Design the mount that carries a wafer blade over the robot's centre line from a post at one side. Origin: the wrist axis, at the post's top face. The blade points to −y. We build 150 a year.

The post's top covers x −112 to −100 and y −53 to −16. It has M4 threads at x −106, y −43, −34.5 and −26. Two 3 mm dowels stand 3.5 mm high at x −106, y −49.5 and −19.5.

The blade lies 4 mm above the origin and is fixed by M3 screws at x 18 and 90, y −80 and −62. Its reference edges are at x 13.5 and y −53. Blade and wafer weigh 1 kg, taken at x 54, y −86.

A second hand passes 4.5 mm below the post's top face, so nothing may hang down. Four M4 screws under the mount, on a 24 mm radius at 45°, must be reachable with a key from above. The enclosure is clean.

The load hangs 154 mm from the post's inner edge, so droop matters more than strength. I use an 8 mm plate of 6061-T6, flat underneath, which widens away from the post. Even at its narrowest width of 47 mm throughout, 9.81 N would bend it 9.81 × 154³/(3 × 69000 × 2013) = 0.086 mm. The load also lies 57 mm to the side of such a strip's middle and twists it, which adds 9.81 × 57² × 154/(26000 × 7200) = 0.026 mm: 0.11 mm in all.

It is milled from both sides. The blade's seat is cut to 4 mm thick, which sets the blade's height. The two walls left standing are its reference edges, so a replacement blade returns to its place. The cutter leaves a 3.1 mm radius where they meet, so the blade's corner there needs a 3.5 mm chamfer. Four M3 threads run through the seat.

At the post, three counterbored M4 screws clamp the plate, and two 3.02 mm holes slip over the dowels.

A 38 mm opening lies over the wrist. Four 4.2 mm holes on the 24 mm radius let the key through to the screws below.

The part in build123d (millimetres):

```python
"""Upper hand."""

import math
from build123d import *

SHOULDER_X = 54
WRIST_SCREW_R = 24
SEAT_X = SHOULDER_X
SEAT_HALF = 43
SEAT_Y = -86
SEAT_T = 4
LIP = 2.5
UPPER_T = 8
RISER_X, RISER_Y = (-112, -100), (-53, -16)  # a 300 mm wafer on the low hand passes the post with 4 to spare
RISER_SCREWS, RISER_DOWELS = ([(sum(RISER_X) / 2, sum(RISER_Y) / 2 + y) for y in row] for row in ((-8.5, 0, 8.5), (-15, 15)))
BLADE_HOLES = [(x, y) for x in (-36, 36) for y in (-80, -62)]
THREADS = {2: (0.4, 2.4, 4.3), 3: (0.5, 3.4, 6.2), 4: (0.7, 4.5, 7.5), 5: (0.8, 5.5, 9.5), 6: (1.0, 6.6, 11), 8: (1.25, 9, 15)}
SLIP = 0.02
CUT = Mode.SUBTRACT
HANGING = (Align.CENTER, Align.CENTER, Align.MAX)
CENTRE = [(0, 0)]


def polar(r, angle):
    return r * math.cos(math.radians(angle)), r * math.sin(math.radians(angle))


def circle_of(r, count, first=0):
    return [polar(r, first + k * 360 / count) for k in range(count)]


def turned_by(angle, points, shift=(0, 0)):
    c, s = polar(1, angle)
    return [(shift[0] + x * c - y * s, shift[1] + x * s + y * c) for x, y in points]


def above(points, z):
    """Places on a face that looks up; a place's z axis points out of the work."""
    return [Pos(x, y, z) for x, y in points]


def below(points, z):
    return [Pos(x, y, z) * Rot(180, 0, 0) for x, y in points]


WRIST_POINTS = circle_of(WRIST_SCREW_R, 4, 45)


def outline(*corners):
    """A polygon; a corner's third number is its radius."""
    with BuildSketch() as sketch:
        with BuildLine():
            radii = [c[2] if len(c) > 2 else 0 for c in corners]
            if any(radii):
                FilletPolyline(*[c[:2] for c in corners], radius=radii, close=True)
            else:
                Polyline(*corners, close=True)
        make_face()
    face = sketch.face()
    return face if face.normal_at().Z > 0 else -face


def rounded(x0, x1, y0, y1, r):
    return outline((x0, y0, r), (x1, y0, r), (x1, y1, r), (x0, y1, r))


def slab(sketch, z0, z1, mode=Mode.ADD, plane=Plane.XY):
    extrude(plane.offset(z0) * sketch, z1 - z0, dir=plane.z_dir, mode=mode)


def drill(places, d, depth):
    with Locations(*places):
        Cylinder(d / 2, depth, align=HANGING, mode=CUT)


def seat(places, d, depth):
    """A milled seat with its lead-in."""
    drill(places, d, depth)
    with Locations(*places):
        Cone(d / 2 - 0.1, d / 2 + 0.3, 0.4, align=HANGING, mode=CUT)


def clear(places, m, depth):
    drill(places, THREADS[m][1], depth)


def tap_through(places, m, depth):
    drill(places, m, depth)


def counterbore(places, m, sunk, depth):
    clear(places, m, depth)
    drill(places, THREADS[m][2], sunk)


def blade_holes(x, top):
    tap_through(above(turned_by(0, BLADE_HOLES, (x, 0)), top), 3, SEAT_T)


(x0, _), (y0, y1) = RISER_X, RISER_Y
left, right = SEAT_X - SEAT_HALF, SEAT_X + SEAT_HALF
with BuildPart() as part:
    slab(outline((x0, y0, 2), (left, y0, 7), (left, SEAT_Y, 2), (right, SEAT_Y, 2), (right, -35, 5), (70, 42, 5), (-44, 42, 8), (x0, y1, 2)), 0, UPPER_T)
    slab(rounded(left + LIP, right + 5, SEAT_Y - 5, y0, 3.1), SEAT_T, UPPER_T, CUT)  # the blade's seat, with two locating edges
    seat(above(CENTRE, UPPER_T), 38, UPPER_T)
    drill(above(WRIST_POINTS + circle_of(WRIST_SCREW_R + 6, 4), UPPER_T), 4.2, UPPER_T)  # a key reaches the four screws under the mount through the inner four
    counterbore(above(RISER_SCREWS, UPPER_T), 4, 4.5, UPPER_T)
    drill(below(RISER_DOWELS, 0), 3 + SLIP, 4.5)
    blade_holes(SEAT_X, SEAT_T)

result = part.part
```
